U-shaped carrier that turns a 300 mm wafer over. 60 a year. Datum: turning axis, z = 0 in the wafer's plane, y = 0 at the column's face; the open end points to −y.

- Wafer: centre at y = −184.
- Hub: flat face at y = −24, M4 screws at (±40, z 11 and 25), 3 mm dowels at (±26, 11).
- Finger rails, 7 × 4.8 × 75 mm: on upright faces at x = ±126, centred at y = −182, z = 20. M3 every 15 mm. Height within 0.03 mm.
- Air cylinders, 20 × 35 × 14: centred at x = ±137.5, front at y = −143, underside z = 10.
- Rear pad brackets: come up from below within x = ±(104.7 to 129.3), y = −55.7 to −100.3, up to z = 25. M3 screws at (±111, y −60.5) and (±123, y −62), 3 mm dowels at (±125, y −95.5) and (±117, y −60).
- A wafer sensor in the middle, y = −64, looks down from z = 7.
- In each arm, standing at z = 7: a 7 mm stop post for the finger at (±135.5, y −172), and a spring seat, 8 × 27 × 17, centred at x = ±144.5, front at y = −220. M3 screws hold them from below, the seat's at y = −197 and −205.
- In the crossbar, at z = 10: a circuit board, 64 × 19, centred at (84, y −39.5), with two M2 screws 57 mm apart; an air tee (M2 at (−9, y −43.5)), a cable clip (M3 at (26, y −56.5)) and an earth lug (M4 at (−36, y −61)).
- Each finger presses outward with 6.6 N.
- Everything within 165 mm of the axis. A lid closes the top.

Two rails and two brackets must agree within hundredths, so I mill the yoke from one piece of 6061. Bolted arms would add two joints to that chain.

The body is 28 mm high and starts 4 mm above the wafer's plane, so the wafer can pass under the arms. Each arm is 33 mm wide with a channel open to the top. Its inner wall is 7 mm thick because it carries the rail; the outer wall is 3 mm. The floor is 6 mm, thinned to 3 under the finger.

A ledge 1 mm wide, 12.5 mm above the underside, sets each rail's height, so the screws only clamp. The rear brackets sit in notches 21 mm high, open from below, and press-fit dowel holes place them.

The crossbar is 41 mm deep, with a 9 mm nose that makes room for the sensor. An oval window in the nose shows the sensor's front. Most channel corners have 4.5 mm radii, for an 8 mm cutter.

The model, in CadQuery:

```python
"""Yoke. Origin in the plane of its underside, 4 above the brief's z = 0, at the column's front face."""

import math
import cadquery as cq

PITCH = {2: 0.4, 3: 0.5, 4: 0.7, 5: 0.8, 6: 1, 20: 1}
TAP_DRILL = {2: 1.6, 3: 2.5, 4: 3.3, 5: 4.2, 6: 5, 20: 19}
CLEAR = {2: 2.4, 3: 3.4, 4: 4.5, 6: 6.6, 8: 9}
COUNTERSINK = {3: 6.72, 4: 8.96}  # ISO 10642
PRESS_FIT = 0.02  # a pin's seat is reamed so much under size
R8 = 4.5
R12 = 6.5
HUB_Y = -24
HUB_SCREW_X, HUB_SCREW_Z, HUB_DOWEL = 40, (213, 227), (26, 213)
YOKE_Z = 206
YOKE_H = 28
LID_Z = YOKE_Z + YOKE_H
ARM_X, ARM_END, ARM_R = (119, 152), -223, 14
BAR_Y, NOSE_Y, NOSE_X, SHOULDER = -65, -74, (48, 58), (126, -40)
LID_SCREWS = [(141.5, -42.5), (61, -57), (29.5, -34.5)]
EDGE_SCREWS = [(122.8, -142), (122.8, -210)]
WINDOW, WINDOW_Z = (5, 11), 221.5
END_HOLES = [(123, 213), (123, 230)]  # two tapped holes in the end of each arm
CHANNEL_X, MOUTH_X, DECK_Z, FLOOR_Z, WELL_Y, THROAT_X = (126, 149), 144.5, 212, 209, -138, 18
NOTCH_X, NOTCH_Y, NOTCH_Z = (104, 130), (-55, -101), 227
SEAT_NOTCH = (140, -210)  # the arm's outer corner is open from below, where the blue spring seat looks out
BRACKET_SCREWS = [(111, -60.5), (123, -62)]
BRACKET_DOWELS = [(125, -95.5), (117, -60)]
GUIDE_Z, RAIL_Y, RAIL_PITCH, RAIL = 222, -182, 15, (7, 4.8, 75)  # MGN7: width, height, length
RAIL_HOLES = [RAIL_Y + k * RAIL_PITCH for k in range(-2, 3)]
RAIL_LEDGE = 1
RAIL_LEDGE_Z = GUIDE_Z - RAIL[0] / 2
STOP = (135.5, -172)
SPRING_X = 144.5
SEAT_SCREW_Y = (-197, -205)
CYLINDER_X, CYLINDER_Y, CYLINDER, CYLINDER_HOLES = 137.5, -143, (20, 35, 14), 13
SENSOR_Y, SENSOR_HOLES, SENSOR_EYE, TEE, TEE_EYE = -64, 20, 7, (-3, -49), (-6, 5.5)
YOKE_CLIP, YOKE_EARTH = (26, -56.5), (-36, -61)
YOKE_AT = (84, -39.5)
YOKE_HOLES = 28.5
UP, DOWN, FRONT, BACK = (0, 0, 1), (0, 0, -1), (0, -1, 0), (0, 1, 0)
SIDES = (-1, 1)


def prism(corners, z0, z1):
    """A block from z0 to z1 whose outline runs through corners (x, y) or (x, y, radius)."""
    points, turns = [cq.Vector(*c[:2]) for c in corners], []
    for k, corner in enumerate(corners):
        p, r = points[k], corner[2] if len(corner) > 2 else 0
        if not r:
            turns.append((p,))
            continue
        a, b = (points[k - 1] - p).normalized(), (points[(k + 1) % len(points)] - p).normalized()
        half = math.acos(a.dot(b)) / 2
        reach = r / math.tan(half)
        turns.append((p + a * reach, p + (a + b).normalized() * (r * (1 / math.sin(half) - 1)), p + b * reach))
    last = turns[-1][-1]
    path = cq.Workplane("XY", origin=(0, 0, z0)).moveTo(last.x, last.y)
    for turn in turns:
        if (last - turn[0]).Length > 1e-6:
            path = path.lineTo(turn[0].x, turn[0].y)
        if len(turn) == 3:
            path = path.threePointArc((turn[1].x, turn[1].y), (turn[2].x, turn[2].y))
        last = turn[-1]
    return path.close().extrude(z1 - z0)


def mirrored(half):
    """The corners of a whole outline from those of its right half."""
    return [*half, *[(-x, *rest) for x, *rest in reversed(half)]]


def panel(x0, x1, y0, y1, r=0):
    return [(x0, y0, r), (x1, y0, r), (x1, y1, r), (x0, y1, r)]


def drilled(body, points, way, d, depth):
    """Holes into the face that looks along way."""
    into = cq.Vector(*way) * -1
    return body.cut(cq.Compound.makeCompound([cq.Solid.makeCylinder(d / 2, depth, cq.Vector(*p), into) for p in points]))


def tapped(body, points, way, m, depth):
    """Blind threads; the core hole runs three pitches further."""
    body = drilled(body, points, way, m, depth)
    return drilled(body, points, way, TAP_DRILL[m], depth + 3 * PITCH[m])


def coned(body, points, way, d):
    """A 90 degree mouth of diameter d."""
    into = cq.Vector(*way) * -1
    return body.cut(cq.Compound.makeCompound([cq.Solid.makeCone(d / 2, 0, d / 2, cq.Vector(*p), into) for p in points]))


def countersunk(body, points, way, m, through):
    return coned(drilled(body, points, way, CLEAR[m], through), points, way, COUNTERSINK[m])


def pairs(points, z):
    return [(s * x, y, z) for s in SIDES for x, y in points]


def seat_notch(s):
    (x, y), out, past = SEAT_NOTCH, ARM_X[1] + 1, ARM_END - 5
    return [(s * x, y, R8), (s * out, y), (s * out, past), (s * x, past)]


YOKE_PLAN = mirrored([(SHOULDER[0], HUB_Y, 12), (ARM_X[1], SHOULDER[1], 10), (ARM_X[1], ARM_END, ARM_R), (ARM_X[0], ARM_END, 2),
                      (ARM_X[0], BAR_Y, R12), (NOSE_X[1], BAR_Y, 8), (NOSE_X[0], NOSE_Y, 4)])
FLOOR_SCREWS = [STOP, *((SPRING_X, y) for y in SEAT_SCREW_Y)]
CYLINDER_SCREWS = [(CYLINDER_X + s * CYLINDER_HOLES / 2, CYLINDER_Y + CYLINDER[1] / 2) for s in SIDES]
SMALL_SCREWS = [*((s * SENSOR_HOLES / 2, SENSOR_Y) for s in SIDES), (TEE[0] + TEE_EYE[0], TEE[1] + TEE_EYE[1])]
YOKE_BOARD_SCREWS = [(YOKE_AT[0] + s * YOKE_HOLES, YOKE_AT[1]) for s in SIDES]

deck, floor, (inner, outer), past = DECK_Z - YOKE_Z, FLOOR_Z - YOKE_Z, CHANNEL_X, ARM_END - 5
back, boss, ridge, front, block = HUB_Y - 4, HUB_Y - 17, NOTCH_Y[0] + 4, BAR_Y + 4, (NOTCH_X[1] + 4, NOTCH_Y[1] - 3)
mouth, ledge = [(outer, ARM_END + 8, R8), (MOUTH_X, ARM_END + 8, 0), (MOUTH_X, past, 0)], inner + RAIL_LEDGE

yoke = prism(YOKE_PLAN, 0, YOKE_H)
for wall, level in ((inner, RAIL_LEDGE_Z - YOKE_Z), (ledge, deck)):
    channel = mirrored([(THROAT_X, HUB_Y + 5), (THROAT_X, boss, 5), (47, boss, 3), (47, back, R8), (120, back, 8), (outer, -57, 8), *mouth, (wall, past),
                        (wall, block[1], R8), (*block, 2), (block[0], -57, 3), (128, ridge, 3), (100, ridge, 3), (100, front, R8),
                        (67, front, R8), (67, ridge, 5), (55, ridge, 5), (55, front - 1.5, R8), (46.5, NOSE_Y + 4, R8)])
    yoke = yoke.cut(prism(channel, level, YOKE_H))
yoke = yoke.cut(prism(panel(-THROAT_X, THROAT_X, HUB_Y - 11, HUB_Y + 5, R8), floor, deck))  # the cables come in from the hub here
yoke = yoke.cut(prism(panel(-15, 15, SENSOR_Y - 6, SENSOR_Y + 6, R8), floor, deck))  # the wafer sensor's seat: its lens is 7 from the wafer
for s in SIDES:
    well = [(s * x, y, r) for x, y, r in [(ledge, WELL_Y, R8), (outer, WELL_Y, R8), *mouth, (ledge, past, 0)]]
    notch = [(s * NOTCH_X[0], NOTCH_Y[0], R8), (s * NOTCH_X[1], NOTCH_Y[0], R8), (s * NOTCH_X[1], NOTCH_Y[1], R8), (s * NOTCH_X[0], NOTCH_Y[1])]
    yoke = (
        yoke.cut(prism(well, floor, deck))
        .cut(prism(seat_notch(s), 0, NOTCH_Z - YOKE_Z))
        .cut(prism(panel(s * (YOKE_AT[0] - 24), s * (YOKE_AT[0] + 24), back - 2, ridge + 2, R8), floor, deck))
        .cut(prism(notch, 0, NOTCH_Z - YOKE_Z))
    )
    yoke = drilled(yoke, [(s * ARM_X[0], y, GUIDE_Z - YOKE_Z) for y in RAIL_HOLES], (-s, 0, 0), CLEAR[3], inner - ARM_X[0])
yoke = yoke.cut(cq.Workplane("XZ", origin=(0, NOSE_Y, WINDOW_Z - YOKE_Z)).slot2D(WINDOW[1], WINDOW[0], 90).extrude(-4))
yoke = tapped(yoke, pairs(LID_SCREWS, YOKE_H), UP, 4, 8.5)
yoke = tapped(yoke, pairs(EDGE_SCREWS, YOKE_H), UP, 3, 6)
yoke = drilled(yoke, pairs(BRACKET_SCREWS, YOKE_H), UP, 3, LID_Z - NOTCH_Z)
yoke = drilled(yoke, pairs(BRACKET_DOWELS, YOKE_H), UP, 3 - PRESS_FIT, LID_Z - NOTCH_Z)
yoke = drilled(yoke, [*pairs(CYLINDER_SCREWS, deck), (*YOKE_CLIP, deck)], UP, 3, deck)
yoke = drilled(yoke, [(*YOKE_EARTH, deck)], UP, 4, deck)
yoke = drilled(yoke, [(x, y, deck) for x, y in SMALL_SCREWS + YOKE_BOARD_SCREWS], UP, 2, deck)
yoke = drilled(yoke, [(0, SENSOR_Y, deck)], UP, SENSOR_EYE, deck)  # the wafer sensor looks down through it
yoke = countersunk(yoke, pairs(FLOOR_SCREWS, 0), DOWN, 3, floor)
yoke = tapped(yoke, [(s * x, ARM_END, z - YOKE_Z) for s in SIDES for x, z in END_HOLES], FRONT, 3, 6)
yoke = tapped(yoke, [(s * HUB_SCREW_X, HUB_Y, z - YOKE_Z) for s in SIDES for z in HUB_SCREW_Z], BACK, 4, 11)
yoke = drilled(yoke, pairs([(HUB_DOWEL[0], HUB_Y)], HUB_DOWEL[1] - YOKE_Z), BACK, 3 - PRESS_FIT, 7)

result = yoke
```
